Needed: 40,000 small pins a year, two for each tape feeder. Each stands on the tail of a steel pawl and holds the hook of the pawl's tension spring.

The pawl is 1.5 mm thick, and its tail is 6 mm wide with a round end. Take its outer face as datum; the pin may not stand out beyond it. The spring's centre plane lies 3.85 mm inward. The spring has 0.8 mm wire, is 4.3 mm across, and pulls with 30 N square to the pin.

A second pawl faces this one, and its pin points at yours. Stay within 6.1 mm of the datum.

The pawl rocks slightly up to 40 times a second, so the hook works on the pin all the time. The hook must not wander along the pin or slip off.

Hard spring wire rocking on a soft pin would saw into it, so I turn this one from 17-4PH and age it to 42 HRC. It is then ground to 3 mm for a press fit, 0.02 mm tight in the pawl. The 6 mm tail keeps 1.5 mm of metal round the hole.

A groove 1.5 mm wide, centred 3.85 mm from the outer face, keeps the 0.8 mm wire in the spring's plane. Its neck is 2 mm thick. A collar of about 1 mm beyond it stops the hook from slipping off.

The stresses are low. At the groove's edge the pull bends the neck with 30 × 0.75 = 22.5 N mm, or 29 MPa. Where the pin leaves the plate it is 30 × 2.35 = 70.5 N mm on the full 3 mm, or 27 MPa. Wear, not strength, decides the material.

The whole pin is 5.65 mm long and ends 0.45 mm inside its limit.

The part in CadQuery (millimetres):

```python
"""Pawl pin."""

import cadquery as cq

EDGE_BREAK = 0.2

PAWL_ANCHOR_D = 3
ANCHOR_GROOVE = 1.5
ANCHOR_COLLAR = 1.8
PAWL_PIN_REACH = 3.85
PAWL_NECK = 2

d = PAWL_ANCHOR_D
neck = PAWL_NECK

r, end = d / 2, PAWL_PIN_REACH + ANCHOR_COLLAR

pin = cq.Workplane("XY").circle(r).extrude(end).faces("<Z").chamfer(EDGE_BREAK)
groove = (
    cq.Workplane("XY", origin=(0, 0, PAWL_PIN_REACH - ANCHOR_GROOVE / 2))
    .circle(r + 1)
    .circle(neck / 2)
    .extrude(ANCHOR_GROOVE)
)

result = pin.cut(groove)
```
